Through a round opening in a robot's upper arm, fitters reach the joint's screws and cable plugs; this part closes it. Take the flat floor of the recess as datum. The recess is 159 mm across, and in its floor are two M3 threads, 7 mm deep, on lugs 68 mm either side of the centre. A foam ring on the floor, from 150 to 158.4 mm across, seals at a height of 2 mm. The outer face should lie 21.5 mm above the floor. It must stand knocks and splashes (IP54) and come off with a hand tool. Make 500 a year.

I mould this as a shallow cap in PC-ABS with 2.5 mm walls, 158 mm across, so it has 0.5 mm of play in the recess. Standing on the 2 mm seal, the cap is 19.5 mm high.

Two tubes reach 2 mm below the rim and stop on the lugs. They carry the screws' force, so the foam keeps its height and the face cannot be pulled hollow. The screw seats lie 13 mm above the rim: an M3 x 20 then passes 15 mm of plastic and engages 5 mm. Its hole comes out inside the foam ring, so it must be a sealing screw, with an O-ring under the head; a plain one would let splashes in. The heads end 3.5 mm below the face, in round recesses 6.2 mm wide at the bottom.

The skirt has 1.5° of draft inside and 1.8° outside, where its lowest 3 mm are upright, to take the gate. On the side toward the arm's beam that band lies down in the recess, where the mark does not show. The outer edge has a 3 mm radius.

The part in OpenSCAD (millimetres):

```openscad
// Shoulder link cover. A shallow cap with two screw bosses that stop on the link's lugs.
// z = 0 is the cap's rim, 2 mm above the floor of the recess; the outer face looks up.

$fn = 96;
eps = 0.01;

COVER_WALL = 2.5;
DRAFT = 1;
cap_seat = 195;
cap_face = 216.5;
cap_d = 158;
cap_screws = 68;
cap_length = 20;
CAP_EDGE = 3;
CAP_BAND = 3;  // the foot of a cover's skirt is upright, for the gate; it lies down in the recess
CAP_ENGAGED = 5;
LINK_GASKET = 2;  // closed-cell foam, squeezed by a third
HEAD = 5.5;  // M3, ISO 4762
CLEARANCE = 3.4;

cap_height = cap_face - cap_seat - LINK_GASKET;
cap_screw_seat = cap_length - CAP_ENGAGED - LINK_GASKET;

module at_cap_holes() {
    for (y = [-cap_screws, cap_screws])
        translate([0, y, 0]) children();
}

// Half a round cover, or the room in it; the outside has an upright band under its draft.
module skirt_section(r, height, draft, band, edge, base) {
    top = r - height * tan(draft);
    lean = atan((r - top) / (height - band));
    x = top - edge * (1 - sin(lean)) / cos(lean);
    steps = 24;
    polygon([
        [0, base], [r, base], [r, band],
        for (k = [0 : steps])
            let (a = lean + (90 - lean) * k / steps)
            [x + edge * cos(a), height - edge + edge * sin(a)],
        [0, height]
    ]);
}

module cap_body(inset = 0) {
    rotate_extrude($fn = 360)
        skirt_section(cap_d / 2 - inset, cap_height - inset, 1.5 * DRAFT,
                      band = inset > 0 ? 0 : CAP_BAND,
                      edge = max(CAP_EDGE - inset, 1),
                      base = inset > 0 ? -eps : 0);
}

// The recesses for the two screw heads; with wall, the bosses round them.
module cap_pockets(wall = 0) {
    r = (HEAD + 0.7) / 2 + wall;
    at_cap_holes()
        translate([0, 0, cap_screw_seat - wall])
            cylinder(h = cap_height, r1 = r, r2 = r + cap_height * tan(DRAFT));
}

// The tubes that carry the screws' force down to the link's lugs.
module link_cover_tubes(radius = 3.2) {
    at_cap_holes()
        translate([0, 0, -LINK_GASKET])
            cylinder(h = cap_screw_seat - 1 + LINK_GASKET, r1 = radius, r2 = radius + 0.2);
}

module link_cover_holes() {
    hole = CLEARANCE / 2;
    at_cap_holes()
        translate([0, 0, -LINK_GASKET - eps])
            cylinder(h = cap_screw_seat + LINK_GASKET + 2 * eps, r1 = hole + 0.2, r2 = hole);
}

module link_cover_room() {
    difference() {
        cap_body(COVER_WALL);
        cap_pockets(1.6);
    }
}

difference() {
    union() {
        difference() {
            cap_body();
            link_cover_room();
        }
        link_cover_tubes();
    }
    cap_pockets();
    link_cover_holes();
}
```
